- The end plate of a hollow lifting fork, behind a soft safety cushion. The robot has a left and a right fork: 400 a year.
- Datum: the axis of a screw inside the fork; v across, z up.
- Side bars: inner faces at v ±66; their undersides end at z −17 here. The top plate's underside is at z 31.
- A camera hangs under the top plate and looks out: 40 wide, 24 high, centred.
- An 8 mm hexagon key must reach the screw's end along the axis.
- Cushion: M5 screws from the front at v ±48, z −5. Allow 400 N of push, shared by these two points.
- The cushion's 3 mm cable passes at z −8, 25 outboard of the axis: +v on one fork, −v on the other.
- Pallet dust and splinters.

The bars and the top plate leave an opening 132 x 48 mm. A flat 5 mm plate of S355, laser-cut and welded between the bars, fills it.

The camera looks through a notch 52 mm wide, open at the top, which gives it 6 mm each side and 1 mm below. The key's way runs down from the same notch, 12 mm wide for a key 9.2 mm over its corners. One cut-out therefore serves both.

Below the key's way only 11 mm of plate is left, and this is the weakest section. The cushion pushes 200 N at each screw, 18 mm from the bars: 3,600 N mm on a modulus of 46 mm³, or 79 MPa.

The cushion's holes are tapped M5 in the plate, so its screws go in from the front without nuts. A 6 mm cable hole on each side lets one part fit both forks.

The part in CadQuery (millimetres):

```python
"""Fork nose, lying on its back: x is the brief's v, y is its z, and the front face lies at z = 5."""

import cadquery as cq

SIDES = {"left": -1, "right": 1}
EDGE_WAY = 6
FORK_T = 5
HEADROOM = 31
BAR_IN = 66
NOSE_UNDER = -17
TIP_EDGE_SCREWS = [(-48, -5), (48, -5)]
TIP_EDGE_WAY = (25, -8)
CRANK_WAY = 12
CAMERA = (26, 40, 24)


def panel(x0, x1, y0, y1):
    """A plate between its edges."""
    return (
        cq.Workplane("XY")
        .box(x1 - x0, y1 - y0, FORK_T, centered=False)
        .translate((x0, y0, 0))
    )


SIGNS = list(SIDES.values())
CAMERA_GAP, CAMERA_SILL = CAMERA[1] + 12, HEADROOM - CAMERA[2] - 1


def crank_way():
    """The way for the key, in line with the ball screw."""
    return (
        cq.Workplane("XY", origin=(0, HEADROOM, 0))
        .slot2D(2 * HEADROOM + CRANK_WAY, CRANK_WAY, 90)
        .extrude(FORK_T)
    )


camera_way = panel(-CAMERA_GAP / 2, CAMERA_GAP / 2, CAMERA_SILL, 2 * HEADROOM).edges("|Z").fillet(3)

result = (
    panel(-BAR_IN, BAR_IN, NOSE_UNDER, HEADROOM)
    .cut(camera_way)
    .cut(crank_way())
    .pushPoints(TIP_EDGE_SCREWS)
    .circle(5 / 2)
    .cutBlind(FORK_T)
    .pushPoints([(s * TIP_EDGE_WAY[0], TIP_EDGE_WAY[1]) for s in SIGNS])
    .circle(EDGE_WAY / 2)
    .cutBlind(FORK_T)
)
```
